This shaft joins gear and propeller in a small quadcopter's arm. Heights are in mm above the craft's floor.

- Two oil-soaked bronze bushes, bore 1.5: z = 3.4 to 5.4 and 8.2 to 10.2. The lower one's seat is closed at 3.4.
- Gear between them: hub z = 5.98 to 8.18, bore 1.57, fitted from above. It has to stay put and turn with the shaft.
- Propeller: hub underside z = 12.0. Its bore starts with a 45° countersink, 1.57 wide at the underside, and is 1.23, then 1.13 from z = 14.55 up to 16.5.
- Changing a propeller pushes or pulls with about 30 N, which must not shift the gear or reach the housing's floor.
- Total end play: 0.2.
- Torque 4 mN m for a moment; up to 23,400 rpm.
- 800,000 a year.

At 800,000 a year I head the blank from wire instead of turning it: the ends are extruded thinner and a flange is upset between them. In 420 stainless it can then be hardened, and the running surfaces ground.

The journals are 1.47 mm, which gives 0.03 mm in the bushes. Between them is a knurled seat of 1.6 mm, 0.03 over the gear's bore, and the gear still slides freely down over the upper journal.

The flange is 2.4 mm across and 0.4 thick. The gear is pressed down on to it, and it stops 0.18 mm above the lower bush. When a propeller is pushed on, the flange lands on that bush and the shaft's end stays 0.12 mm off the floor.

The top is ground to 1.2 mm and left smooth, 0.07 over the propeller's tight bore, so the propeller can be drawn off by hand. The shaft is 12.5 mm long and ends at z = 16.2, short of the bore's end. Peak torsion at the thin end is 16 × 4/(π × 1.2³) = 12 MPa.

The model, in CadQuery:

```python
"""Rotor shaft. Here z = 0 is its lower end, which lies 3.7 above the craft's floor."""

import cadquery as cq

BUSH_BORE = 1.5
BUSH_L = 2
BUSH_Z = (3.4, 8.2)
SHAFT_D, SHAFT_L, SHAFT_Z, SHAFT_CHAMFER = BUSH_BORE - 0.03, 12.5, 3.7, 0.15
SHAFT_FLANGE = (2.4, 0.4)  # under the wheel: it takes the push and the pull of a change of propeller to the bushes
WHEEL_SEAT_D, PROP_SEAT_D = 1.6, 1.2
ROTOR_PLAY = (0.18, 0.02)  # under the flange and over the wheel, which the lift holds against the upper bush
CROWN_HUB_Z = (BUSH_Z[0] + BUSH_L + ROTOR_PLAY[0] + SHAFT_FLANGE[1], BUSH_Z[1] - ROTOR_PLAY[1])
PROP_TOP = 17.7
HUB_L = 5.7
SHOULDER_Z = PROP_TOP - HUB_L + 0.05 - SHAFT_Z  # the propeller is pressed down to here
WHEEL_SEAT = (CROWN_HUB_Z[0] - SHAFT_Z, CROWN_HUB_Z[1] - SHAFT_Z - 0.3)
FLANGE_Z = WHEEL_SEAT[0] - SHAFT_FLANGE[1]
PROP_SEAT_Z = SHOULDER_Z + (SHAFT_D - PROP_SEAT_D) / 2


def shaft_profile(stock=0):
    """Journal, flange, the wheel's seat, journal and the propeller's seat; the journals and the last are ground."""
    journal, flange, wheel, prop = SHAFT_D / 2 + stock, SHAFT_FLANGE[0] / 2, WHEEL_SEAT_D / 2, PROP_SEAT_D / 2 + stock
    return [(0, 0), (SHAFT_D / 2 - SHAFT_CHAMFER, 0), (journal, SHAFT_CHAMFER), (journal, FLANGE_Z), (flange, FLANGE_Z), (flange, WHEEL_SEAT[0]),
            (wheel, WHEEL_SEAT[0]), (wheel, WHEEL_SEAT[1]), (journal, WHEEL_SEAT[1] + 0.2), (journal, SHOULDER_Z), (prop, PROP_SEAT_Z),
            (prop, SHAFT_L - SHAFT_CHAMFER), (PROP_SEAT_D / 2 - SHAFT_CHAMFER, SHAFT_L), (0, SHAFT_L)]


def make_rotor_shaft():
    return cq.Workplane("XZ").polyline(shaft_profile()).close().revolve(360, (0, 0), (0, 1))


result = make_rotor_shaft()
```
